- Joins a drawer's heat sink, which carries the rest of the drawer, to its rail and its drive nut.
- Datum: centre of the rail slider's top face; y to the rear, z up, mm.
- Slider: 27 wide, 45.4 long, M3 threads on a 20 square.
- Sink: 86 wide, y −30 to +45. M3 threads in both sides at z 78.75, y −23.5, 7.5 and 38.5. Its fins hang down to z 28.75, and air leaves them to the rear.
- Nut: axis at z 14, flange Ø22 with its front face at y 56, M3 threads at x ±8, neck Ø10.2 pointing forward.
- Loads: 80 N down at 217 in front of the slider's centre; 60 N along the screw.
- Neighbouring drawers at 98 pitch.
- 3,600 a year, indoors.

The hand load sets the thickness. It makes 80 × 217 = 17.4 N·m, and half of that goes through each side of the floor, as torsion between slider and side wall. In 3 mm steel, 76 mm long, that is 3 × 8,700 / (76 × 3²) = 38 MPa. The tilt over the 29.7 mm of free floor comes to about 0.005 rad, or 1 mm at the hand.

A laser-cut, bent tray in galvanised steel needs three bends: two sides and a low rear wall for the nut. The sink goes between the sides and is screwed through three holes on each side. Sides 86 mm apart, the sink's own width, would leave it no room to drop in. So the inside is 86.4 ± 0.3 mm, measured at the holes, and the screws draw the sides up to the sink. Outside the tray measures 92.4 mm, and flat button heads still fit within the pitch.

The nut's wall is only 28 mm high, so it ends below the tips of the fins and leaves their air free. The screw passes between the floor and the fins. All the holes are drilled after bending, so slider, nut and sink line up.

The part in CadQuery (millimetres):

```python
"""Carriage. Its sides carry the sink, and its rear wall takes the nut.

Drawn in the instrument's coordinates: the brief's datum, the centre of the slider's top face, lies at (0, 180, 105).
"""

import cadquery as cq

DECK = 92
CARRIAGE_Y = 180
DRAWER_SCREW_Z = 119
TRAY_T = 3
NUT_WALL_Y = 236
SPREADER_W = 86
SPREADER_T = 12
SPREADER_TOP = 200
SINK_Y = 187.5
SINK_L = 75
SINK_BASE = 8
PAD_T = 0.25
SPREADER_LOW = SPREADER_TOP - SPREADER_T
SINK_TOP = SPREADER_LOW - PAD_T
INSIDE_W = SPREADER_W + 0.4  # room for the sink to drop in; its screws draw the sides up
RAIL_H = 13  # miniature rail 12 with the long carriage

front, length, z = SINK_Y - SINK_L / 2, SINK_L + 1, DECK + RAIL_H
height = SINK_TOP + 2 - z

# Floor and sides, bent from one sheet
inside = (
    cq.Workplane("XY", origin=(0, front, z + TRAY_T))
    .box(INSIDE_W, length, height, centered=(True, False, False))
    .edges("|Y and <Z")
    .fillet(TRAY_T)
)
tray = (
    cq.Workplane("XY", origin=(0, front, z))
    .box(INSIDE_W + 2 * TRAY_T, length, height, centered=(True, False, False))
    .edges("|Y and <Z")
    .fillet(2 * TRAY_T)
    .cut(inside)
)

# Rear wall with its bent foot
root, leg = 12, 28
wall_w = SPREADER_W - 2 * TRAY_T
wall_inside = (
    cq.Workplane("XY", origin=(0, NUT_WALL_Y - root, z + TRAY_T))
    .box(wall_w, root - TRAY_T, leg, centered=(True, False, False))
    .edges("|X and >Y and <Z")
    .fillet(TRAY_T)
)
wall = (
    cq.Workplane("XY", origin=(0, NUT_WALL_Y - root, z))
    .box(wall_w, root, leg, centered=(True, False, False))
    .edges("|X and >Y and <Z")
    .fillet(2 * TRAY_T)
    .cut(wall_inside)
)

# The nut and its two screws
nut_holes = (
    cq.Workplane("XZ", origin=(0, NUT_WALL_Y, DRAWER_SCREW_Z))
    .circle(10.4 / 2)
    .pushPoints([(-8, 0), (8, 0)])
    .circle(3.4 / 2)
    .extrude(TRAY_T)
)

slider_screws = (
    cq.Workplane("XY", origin=(0, CARRIAGE_Y, z))
    .rarray(20, 20, 2, 2)
    .circle(3.4 / 2)
    .extrude(TRAY_T)
)

# Sink screws through both sides
tray_screws = (
    cq.Workplane("YZ", origin=(0, SINK_Y, SINK_TOP - SINK_BASE / 2))
    .pushPoints([(d, 0) for d in (-31, 0, 31)])
    .circle(3.4 / 2)
    .extrude(INSIDE_W / 2 + TRAY_T, both=True)
)

result = tray.union(wall).cut(nut_holes).cut(slider_screws).cut(tray_screws)
```
